We need the loose half of a cord clamp, 20 a year. It holds a 10 mm round rubber mains cord where it leaves a plastic outlet box just inside the back of a machine cabinet, so that a tug of about 100 N never reaches the terminals.

Take the cord's axis as datum. The box provides the other half: a flat seat 34 mm wide and 24 mm long along the cord, its face 0.5 mm from the axis, with a half-round groove of 4 mm radius about that axis. Two M3 threads, 9.5 mm deep, lie 22 mm apart across the cord at mid-length. When tight, the two halves should still stand 1 mm apart. The clamp lies 21 mm behind the cabinet's rear plate, where fitters reach in among the wires, so nothing may catch a sleeve. Indoor air, room temperature.

Twenty small plastic blocks a year cannot pay for a mould, so this one is printed from PA12 powder. That is tough, insulates, and needs no supports under its groove.

The outline copies the seat, 34 × 24 mm. The groove has the same 4 mm radius about the cord's axis, so the closed clamp measures 8 mm across and squeezes the 10 mm cord by a fifth. That grips rubber without cutting it. The inner face stops 0.5 mm short of the axis, which leaves the 1 mm gap and makes sure the screws press on cord, not on plastic.

The block is 7.5 mm thick. Counterbores 6.5 mm wide and 4 mm deep sink the screw heads out of reach of sleeves and leave 3.5 mm under each head. An M3 × 12 screw then has 12 − 3.5 − 1 = 7.5 mm of thread in the box. Clearance holes of 3.4 mm take up printing tolerance.

The part in OpenSCAD (millimetres):

```openscad
// Cord saddle.

$fn = 96;

CLEAR = 3.4;  // M3 clearance
SCREW_HEAD = 6.5;
CORD_GRIP = 8;
CLAMP_SIZE = [34, 8, 24];
CLAMP_SLIT = 1;
CLAMP_SCREWS = 22;
CORNER = 1;
eps = 0.01;

module saddle_body() {
    w = CLAMP_SIZE[0];
    h = CLAMP_SIZE[1];
    linear_extrude(CLAMP_SIZE[2])
        offset(r = CORNER) offset(delta = -CORNER)
            translate([-w / 2, -h])
                square([w, h - CLAMP_SLIT / 2]);
}

// A counterbored screw hole from the origin along +y.
module screw_hole() {
    h = CLAMP_SIZE[1];
    rotate([-90, 0, 0]) {
        translate([0, 0, -eps]) cylinder(d = CLEAR, h = h + eps);
        translate([0, 0, -eps]) cylinder(d = SCREW_HEAD, h = h / 2 + eps);
    }
}

// About the cord's axis; two screws draw it against the outlet box's seat.
module cord_saddle() {
    difference() {
        saddle_body();
        translate([0, 0, -eps])
            cylinder(d = CORD_GRIP, h = CLAMP_SIZE[2] + 2 * eps);
        for (x = [-CLAMP_SCREWS / 2, CLAMP_SCREWS / 2])
            translate([x, -CLAMP_SIZE[1], CLAMP_SIZE[2] / 2])
                screw_hole();
    }
}

cord_saddle();
```
